Please close the left belt room of a robot's forearm. The cover sits on a milled rim, about 11 mm wide, in the plane y=78. Coordinates are x, z in mm, from the elbow axis and the forearm's roll axis.

The rim follows these corners (x,z,radius): (184,-42,14) (290,-42,200) (456,-11,300) (610,-57,90) (684,-53,22) (708,-18,22) (708,24,12) (680,57,22) (262,110,300) (184,108,14). At the joint the casting is about 1.4 mm smaller all round.

The rim has M4 threads at (191,34) (261,102) (393,86.5) (534,68.5) (688,37) (690,-32) (612,-48.5) (500,-17) (370,-20) (250,-35).

Pulleys stand out 9.5 mm past the rim. A hose bundle hangs nearby, so stay within 20 mm of the joint and leave it nothing to catch on. Expect spatter and knocks. It comes off for belt work. 300 a year.

The outline is a long curved shape with a dished inside, and it has to shrug off spatter. Pressing it would need a tool that 300 a year can't pay for, so it is sand cast in A356 and milled only on the joint face.

The hollow is 11 mm deep, 1.5 mm clear of the pulleys, under a 4 mm floor, so the cover stands out 15 mm. The last 8 mm slope in at 40 degrees, which lets a hose slide off. Its edge is drawn in 1.5 mm from the nominal outline to meet the forearm's drafted side.

The joint face is about 14.7 mm wide and covers the whole rim. At each of the ten screws a scallop of 5.5 mm radius runs out through the edge and leaves 7 mm under the head. The heads then sit below the top, a straight key reaches them, and the mould needs no extra core for them. Socket cap heads, 4 mm high, would still stand about 1 mm out of the slope at their outer edge, where a hose can catch. So the screws are M4 button heads, 2.2 mm high, which lie below the slope.

The thread at (500,-17) lies 8.2 mm inside the outline, the others about 7 mm. A hollow inset by 14 mm would leave only about 2 mm there between scallop and hollow, and a sand casting wants at least 3 mm. So the hollow is inset by 16 mm, which leaves about 4 mm and still clears the pulleys.

The model, in CadQuery:

```python
"""Left fork cover."""

import math
import cadquery as cq

CLEARANCE = 4.5  # M4
CAP_HEAD = 7  # ISO 4762
COVER_T = 4
FORK = [(184, -42, 14), (290, -42, 200), (456, -11, 300), (610, -57, 90), (684, -53, 22), (708, -18, 22), (708, 24, 12), (680, 57, 22), (262, 110, 300), (184, 108, 14)]
FORK_Y = 78
FORK_RIM = 11
FORK_COVER_H = 15
FORK_SCREWS = [(191, 34), (261, 102), (393, 86.5), (534, 68.5), (688, 37), (690, -32), (612, -48.5), (500, -17), (370, -20), (250, -35)]
GRIP = 7  # button heads ISO 7380, 7.6 across: the scallops leave 1 round them
BEVEL = 8


def level(y):
    """A workplane in x and z at that y; its normal is -y."""
    return cq.Workplane("XZ", origin=(0, y, 0))


def outline(plane, corners, inset=0):
    """A closed wire through counterclockwise corners (x, y, radius), drawn inset from them."""
    points = [cq.Vector(x, y) for x, y, _ in corners]
    arcs = []
    for before, p, after, (_, _, r) in zip(points[-1:] + points, points, points[1:] + points[:1], corners):
        a, b = (p - before).normalized(), (after - p).normalized()
        turn = math.atan2(a.cross(b).z, a.dot(b))
        p = p + cq.Vector(-a.y - b.y, a.x + b.x) * (inset / (1 + a.dot(b)))
        r = max(r - math.copysign(1, turn) * inset, 4) if inset else r
        reach = r * math.tan(abs(turn) / 2)
        arcs.append((p - a * reach, p + b * reach))
    wire = plane.moveTo(arcs[-1][1].x, arcs[-1][1].y)
    for start, end in arcs:
        wire = wire.lineTo(start.x, start.y).tangentArcPoint((end.x, end.y), relative=False)
    return wire.close()


def closest_point(edges, spot):
    """The point of a smooth outline of lines and arcs that lies nearest to the spot."""
    vertex = cq.Vertex.makeVertex(spot.x, spot.y, 0)
    edge = min(edges, key=lambda e: e.distance(vertex))
    if edge.geomType() == "CIRCLE":
        centre = edge.arcCenter()
        return centre + (spot - centre).normalized() * edge.radius()
    start, end = edge.startPoint(), edge.endPoint()
    way = (end - start).normalized()
    return start + way * (spot - start).dot(way)


def two_circles(plane, a, ra, b, rb):
    """A closed wire round two circles, as a belt lies."""
    way = (b - a).normalized()
    angle, lean = math.atan2(way.y, way.x), math.acos((ra - rb) / (b - a).Length)
    left = cq.Vector(math.cos(angle + lean), math.sin(angle + lean))
    right = cq.Vector(math.cos(angle - lean), math.sin(angle - lean))
    start, onward = a + left * ra, b + right * rb
    return (
        plane.moveTo(start.x, start.y)
        .threePointArc(a - way * ra, a + right * ra)
        .lineTo(onward.x, onward.y)
        .threePointArc(b + way * rb, b + left * rb)
        .close()
    )


top = FORK_Y + FORK_COVER_H
seat = FORK_Y + GRIP
lean = math.tan(math.radians(2))

# drafted wall and bevelled top
cover = outline(level(FORK_Y), FORK, 1.5 + 2 * lean).extrude(-(FORK_COVER_H - BEVEL), taper=2)
bevel = outline(level(top - BEVEL), FORK, 1.5 + (FORK_COVER_H - BEVEL + 2) * lean).extrude(-BEVEL, taper=40)
cover = cover.union(bevel)

# dished inside; leaves a wall of 4 behind the scallop at (500, -17)
dish = outline(level(FORK_Y - 2), FORK, FORK_RIM + 5).extrude(-(FORK_COVER_H - COVER_T + 2), taper=8)
cover = cover.cut(dish)

# a scallop for each screw
edges = outline(cq.Workplane("XY"), FORK).edges().vals()
r = CAP_HEAD / 2 + 2
for x, z in FORK_SCREWS:
    spot = cq.Vector(x, z)
    beyond = closest_point(edges, spot) * 2 - spot
    cover = cover.cut(two_circles(level(top), spot, r, beyond, r + 3).extrude(top - seat, taper=4))

# clearance holes
cover = cover.cut(level(seat).pushPoints(FORK_SCREWS).circle(CLEARANCE / 2).extrude(GRIP))

result = cover
```
